We need 20,000 a year of a contact spring for the top of a 100 A outdoor drop-out fuse. It touches the moving contact and is the front leaf of a sprung stack. Define its shape with the fuse closed.

Positions count from the midpoint between its screws, on the upright face behind its foot.

- Two M4 screws, 14 mm apart side by side, with 9 mm washers.
- Behind it lies a second leaf of the same metal and thickness, 26 mm wide. From 5 mm below the screws this slopes outwards at 10° for 43 mm. It must share force and current.
- The moving contact is a brass land, 20 mm wide, with a radius of 27.5 mm about a level axis 45.6 mm in front and 50.7 mm below. Touch it about 45 mm below the screws.
- The stack presses with an estimated 54 N after 4.2 mm of travel. At least 30 N must remain if the land backs off 1.5 mm.
- 100 A continuous, 5.8 kA in a fault.
- The hood around it is 31 mm wide inside.
- Damp outdoor air, 25 years.

One strip that both springs and conducts needs no flexible braid. Beryllium copper C17410 does both, with about half the conductivity of copper. The leaf is blanked from hardened 0.6 mm strip and formed on a multi-slide.

The foot reaches 5 mm either side of the screws, so the 9 mm washers stay off the bend. The leaf follows its neighbour's 10° slope, then kinks 40° outwards to a rounded crown that bears on the land.

Two edges fold back as wings and rest on the second leaf, handing it force and current. Above them two leaves share 100 A: 2 × 26 × 0.6 = 31 mm², or 3.2 A/mm². At the crown this leaf is alone, with 19.4 × 0.6 = 11.6 mm² and 8.6 A/mm², but only for a short way. The wings fold at 1.8 mm radius, three thicknesses.

A 1.6 mm slit makes two fingers, so each contact spot takes half the fault current.

If the land backs off 1.5 mm, 54 − 1.5 × 54 / 4.2 = 35 N remains.

The model, in build123d:

```python
"""Upper contact leaf. The origin lies on the foot's front face, between its screws, 0.6 in front of the brief's datum; X runs down, Z back towards the second leaf. The contact's wings bear on the second leaf."""

from collections import namedtuple
from math import cos, radians, sin, tan
from build123d import *

Stack = namedtuple("Stack", "foot root free slants toe wing reach")
UPPER_STACK = Stack(5, -10, 6.5, (25.5, 43, 35), 7, ((13.5, 7),), 10)  # follows 4.2 at 54 N, well over the 1.5 that the land may back off
LEAF_T, LEAF_W, LEAF_R, LEAF_CORNER = (0.6, 0.6, 0.7), 26, 3.2, 2
KNEE, LEG, CROWN, HEAD_W, WING_R, WING_ROOT = 40, 14.5, 90, 21, 1.8, (2, 13.5)
SLIT_W, SLIT_X = 1.6, 6  # two fingers halve the fault current at each spot and straddle any casting seam down the middle of the land
SCREW_Y = 7
SCREW_HOLE = 4.5
BASE = (Align.CENTER, Align.CENTER, Align.MIN)


def polar(length, angle):
    return Vector(length * cos(radians(angle)), length * sin(radians(angle)))


def centre_line(moves, thick, start=(0, 0), heading=0):
    """The middle of a bent strip or wire: numbers are straights, pairs are (angle, inner radius)."""
    with BuildLine(mode=Mode.PRIVATE) as path:
        for move in moves:
            if isinstance(move, tuple):
                start = JernArc(start, polar(1, heading), move[1] + thick / 2, move[0]) @ 1
                heading += move[0]
            else:
                start = PolarLine(start, move, heading) @ 1
    return path.wire()


def outline(*points):
    return Polygon(*points, align=None)


def near(shapes, x, y=0, z=0):
    return shapes.sort_by_distance((x, y, z))[0]


def leaf_moves(stack, layer):
    """Layer 0 is the contact leaf, 1 the second leaf, 2 the backing leaf; their bends nest."""
    inside = LEAF_T[layer + 1:] if stack.root > 0 else LEAF_T[:layer]
    moves = (2 * stack.foot, (stack.root, LEAF_R + sum(inside)), stack.slants[layer])
    return moves if layer else (*moves, (-KNEE, LEAF_R), LEG, (CROWN, LEAF_R), stack.toe)


def leaf_line(stack, layer, count=None):
    return centre_line(leaf_moves(stack, layer)[:count], LEAF_T[layer], (-stack.foot, LEAF_T[layer] / 2))


def wing_outline(stack):
    """Along the leg and behind it; the back edge lies on the second leaf."""
    behind = (LEAF_R + LEAF_T[0]) / cos(radians(KNEE)) - LEAF_R - LEAF_T[0] / 2
    return [*[(x, 0) for x in WING_ROOT], *stack.wing, *[(x, behind + x * tan(radians(KNEE))) for x in (stack.reach, WING_ROOT[0])]]


def contact_wings(stack):
    with BuildPart(mode=Mode.PRIVATE) as part:
        with BuildSketch(Plane.YZ):
            trace(centre_line((HEAD_W / 2, (90, WING_R), LEG), LEAF_T[0]), LEAF_T[0])
        extrude(amount=2 * LEG)
        with BuildSketch(Plane.XZ):
            outline(*[(x, depth or -LEAF_T[0]) for x, depth in wing_outline(stack)])
        extrude(amount=LEAF_W, both=True, mode=Mode.INTERSECT)
        mirror(about=Plane.XZ)
    return part.part


stack = UPPER_STACK
layer = 0

with BuildPart() as part:
    for count, width in ((3, LEAF_W), (None, HEAD_W))[:1 if layer else 2]:
        with BuildSketch(Plane.XZ):
            trace(leaf_line(stack, layer, count), LEAF_T[layer])
        extrude(amount=width / 2, both=True)
    corners = [(leaf_line(stack, layer) @ at, side * w / 2) for at, w in ((0, LEAF_W), (1, width)) for side in (1, -1)]
    fillet([near(part.edges(), end.X, y, end.Y) for end, y in corners], LEAF_CORNER)
    if not layer:
        start = leaf_line(stack, 0, 4) @ 1
        with Locations(Pos(start.X, 0, start.Y) * Rot(0, KNEE - stack.root, 0)):
            add(contact_wings(stack))
            with Locations((SLIT_X, 0)):
                Box(2 * LEG, SLIT_W, 3 * LEG, align=(Align.MIN, Align.CENTER, Align.CENTER), mode=Mode.SUBTRACT)
    with Locations((0, -SCREW_Y), (0, SCREW_Y)):
        Cylinder(SCREW_HOLE / 2, LEAF_T[layer], align=BASE, mode=Mode.SUBTRACT)

result = part.part
```
